When a robot arm's swing runs away, this piece must absorb the arm's 550 J and some 70 J from its geared drive, end the motion, then come out from above with the arm in place. It sits on a turntable, 173 mm above the floor and centred 130 mm from the swing axis, in a recess 120 mm long round the circle and 26 mm wide, with two M10 threaded holes 94 mm apart. Below the recess a 72 x 24 mm slot leads down through the turntable, whose underside is at 125 mm; the fixed dog to be struck has its top at 75 mm, on a deck at 56 mm. 300 a year are needed, for indoor use.

To take this energy without breaking the castings, the piece has to yield, so it is soft S355 plate, 20 mm thick, laser-cut as a T. The head, 114 x 25 mm, lies in the recess on two M10 screws.

The finger is 30 mm wide under the head and narrows to 20 mm near the tip, so it bends at the root. The blow lands about 106 mm below the seat. At 18 kN the root's plastic section sees 18,000 x 106 / (20 x 30² / 4) = 424 MPa, above yield. A bend of 17° then absorbs 18 kN x 0.106 m x 0.30 = 570 J, and up to 2° more takes the rest.

Its tip ends 3 mm above the deck and overlaps the dog by 16 mm. Bent by 17°, the finger is 59 mm wide; 2° more add about 4 mm, and it still passes the 72 mm slot. It is a spent part after that, and should be inspected after any overrun.

CAD program (CadQuery, mm):

```python
"""Stop finger. Meets the base's dog at 171 degrees. In an overrun it takes the arm's 550 J by bending 17 degrees under its head, at 18 kN.
Bent so, it is 59 wide, and still lifts out through its slot; it is taken out and looked at after every overrun.
Drawn in side view: x runs along the recess, y is the height above the floor, and z = 0 lies 130 from the swing axis"""

import cadquery as cq

CLEAR = {3: 3.4, 4: 4.5, 5: 5.5, 6: 6.6, 8: 9, 10: 11, 14: 15.5}


def mirrored(*half):
    """An outline that is symmetric about x = 0, from its right half."""
    return [*half, *((-x, y) for x, y in reversed(half))]


DOG_TOP = 75
STOP_THICK = 20
STOP_TIP = 59
STOP_SEAT = 173
STOP_ROOT_WIDTH, STOP_TIP_WIDTH, STOP_HEAD = 30, 20, (114, 25)
STOP_SCREWS = [(x, 0) for x in (-47, 47)]


def stop_outline():
    tip, root, (length, height) = STOP_TIP_WIDTH / 2, STOP_ROOT_WIDTH / 2, STOP_HEAD
    return mirrored((tip, STOP_TIP), (tip, DOG_TOP + 5), (root, STOP_SEAT), (length / 2, STOP_SEAT), (length / 2, STOP_SEAT + height))


root_corners = cq.selectors.BoxSelector(
    (-STOP_ROOT_WIDTH / 2 - 1, STOP_SEAT - 1, -1),
    (STOP_ROOT_WIDTH / 2 + 1, STOP_SEAT + 1, 1),
)

finger = (
    cq.Workplane("XY")
    .workplane(offset=-STOP_THICK / 2)
    .polyline(stop_outline())
    .close()
    .extrude(STOP_THICK)
    .edges(root_corners)
    .fillet(5)
    .edges("|Z and (<Y or >Y)")
    .fillet(2)
    .copyWorkplane(cq.Workplane("XZ", origin=(0, STOP_SEAT, 0)))
    .pushPoints(STOP_SCREWS)
    .hole(CLEAR[10], STOP_HEAD[1])
)

result = finger
```
